We need 120 spacers a year for the two slotted steel stays that limit how far a clean-room machine's front door opens; each sits round a fixed pin, one on top of a frame rail and one upside down under a roof beam, and keeps the stay at its level. From the seat and the pin's axis: the pin is 8 mm across, its head starts 16 mm up, and the stay, 5 mm thick and 24 mm wide with an 8.4 mm slot, runs with its near face 10.9 mm up and slides about 384 mm each time the door opens. On the rail, the rounded edge begins 9.5 mm in front of the axis and an 8 mm thick plate stands 11 mm behind it; the pin takes the stay's pull, which leaves the spacer only the load from the stay's own weight of 3.3 N. That is most with the door shut, when the stay's centre of mass is 227 mm from its pivot on the door and the spacer only 94 mm: 3.3 x 227 / 94 = 8 N.

A steel stay slides over this spacer in a clean room, so I chose acetal: it runs dry against steel, so this contact needs no grease. At 120 a year it is turned from rod, drilled and parted off.

The height is the size that matters. At 10.5 mm the spacer ends 0.4 mm below the stay's running level, and the stay has 16 - 10.5 - 5 = 0.5 mm of play under the pin's head. At 11 mm there would be none, and the stay could bind.

The 8.4 mm bore slips over the 8 mm pin. The outside is 18 mm, which gives the stay (18 - 8.4) / 2 = 4.8 mm of support on each side of its slot. It also stops 0.5 mm short of the rail's rounded edge and 2 mm short of the plate.

The part in CadQuery (millimetres):

```python
"""Stay spacer."""

import cadquery as cq

STAY_SPACER = (18, 8.4, 10.5)


def make_stay_spacer():
    outer, bore, length = STAY_SPACER
    return cq.Workplane("XY").circle(outer / 2).circle(bore / 2).extrude(length)


result = make_stay_spacer()
```
